In a robot's wrist, a strain wave gear sits next to a chamber of mitre gears. This piece parts the two, so that the grease stays on the first and wear particles from the second stay out. It lies in a 110 mm bore, between the bore's floor and the gear's fixed ring, and whatever thickness it has pushes that ring outward. Ten M5 screws clamp the ring through it, on a 99 mm circle at 30° steps, with none at 0° and 180°. A 16 mm hub passes through the middle at up to 2500 rpm. The ring passes 300 N m at peak into the floor. One per robot, 60 a year.

The baffle is part of a clamped joint. At 300 N m each screw has to hold 300 / (10 × 0.0495) = 606 N by friction, so the sheet between the faces must not creep. That rules out a plastic or paper disc. I use 1 mm DC01 steel sheet, which is flat enough to seat without machining and moves the gear outward by only that much.

The disc is laser-cut to 109.6 mm, 0.2 mm clear of the bore all round, with ten 5.5 mm holes. A lip seal on a hub at 2500 rpm would add drag and heat for the small motor that drives it. Thick grease doesn't need one: the centre hole is 17 mm, and the 0.5 mm gap round the hub holds it back without touching.

The model, in build123d:

```python
"""Gear baffle. Clamped under the circular spline. It keeps the grease on the wave generator and the mitre gears' wear out; a narrow gap seals it on the
generator's hub. z runs outward along the bore's axis from the middle of the wrist, so the bore's floor is at z = 22"""

import math
from build123d import *

def polar(diameter, angles):
    return [(diameter / 2 * math.cos(math.radians(a)), diameter / 2 * math.sin(math.radians(a))) for a in angles]


CLEAR = {3: 3.4, 4: 4.5, 5: 5.5, 6: 6.6, 8: 9, 10: 11, 12: 13.5, 16: 17.5, 20: 22}
UNIT_D = 110
BEND_SEAT = 22
BEND_BOLTS = polar(99, [side * a for side in (1, -1) for a in range(30, 180, 30)])
BAFFLE_T, GENERATOR_HUB = 1, 16             # between the gear set and the mitre gears
SPLINE_Z = BEND_SEAT + BAFFLE_T
FACING = {"+X": Rot(0, 90, 0), "-X": Rot(0, -90, 0), "+Y": Rot(-90, 0, 0), "-Y": Rot(90, 0, 0), "+Z": Rot(0, 0, 0), "-Z": Rot(180, 0, 0)}


def on(side, level, spots=((0, 0),)):
    """Places on the face that looks toward side; a spot gives the other two coordinates in x, y, z order."""
    k = "XYZ".index(side[1])
    return [Pos(*spot[:k], level, *spot[k:]) * FACING[side] for spot in spots]


def sketch(points):
    """A face through corners (x, y), or (x, y, r): rounded with r, or chamfered by -r."""
    edges, ends = [], []
    for k, (x, y, *size) in enumerate(points):
        here, r = Vector(x, y), size[0] if size else 0
        a, b = ((Vector(*points[j][:2]) - here).normalized() for j in (k - 1, (k + 1) % len(points)))
        half = math.radians(a.get_angle(b)) / 2
        back = r / math.tan(half) if r > 0 else -r
        ends.append((here + a * back, here + b * back))
        if r > 0:
            edges.append(Edge.make_three_point_arc(ends[-1][0], here + (a + b).normalized() * (r / math.sin(half) - r), ends[-1][1]))
        elif r:
            edges.append(Edge.make_line(*ends[-1]))
    edges += [Edge.make_line(ends[k - 1][1], ends[k][0]) for k in range(len(ends)) if (ends[k - 1][1] - ends[k][0]).length > 1e-6]
    face = Face(Wire(edges))
    return face if face.normal_at().Z > 0 else -face


def turned(*points, at=(Location(),), mode=Mode.ADD):
    """A half section of corners (diameter, z) or (diameter, z, chamfer), revolved about z at each place."""
    body = Solid.revolve(Rot(90, 0, 0) * sketch([(d / 2, z, *(-c for c in edge)) for d, z, *edge in points]), 360, Axis.Z)
    with Locations(*at):
        add(body, mode=mode)


def disc(d, z0, z1, bore=0, edge=0, at=(Location(),), mode=Mode.ADD):
    inner = edge if bore else 0
    turned((bore, z0, inner), (d, z0, edge), (d, z1, edge), (bore, z1, inner), at=at, mode=mode)


def bored(places, *steps, lead=0.0):
    """A hole of flat-bottomed steps (diameter, depth) into each place, with a lead-in at its mouth."""
    points, depth = [(0, 0)], 0
    for d, deeper in steps:
        points += [(d + 2 * lead, 0), (d, -lead)] if lead and not depth else [(d, -depth)]
        points.append((d, -deeper))
        depth = deeper
    turned(*points, (0, -depth), at=places, mode=Mode.SUBTRACT)


with BuildPart() as p:
    disc(UNIT_D - 0.4, BEND_SEAT, SPLINE_Z, bore=GENERATOR_HUB + 1)
    bored(on("+Z", SPLINE_Z, BEND_BOLTS), (CLEAR[5], BAFFLE_T))

result = p.part
```
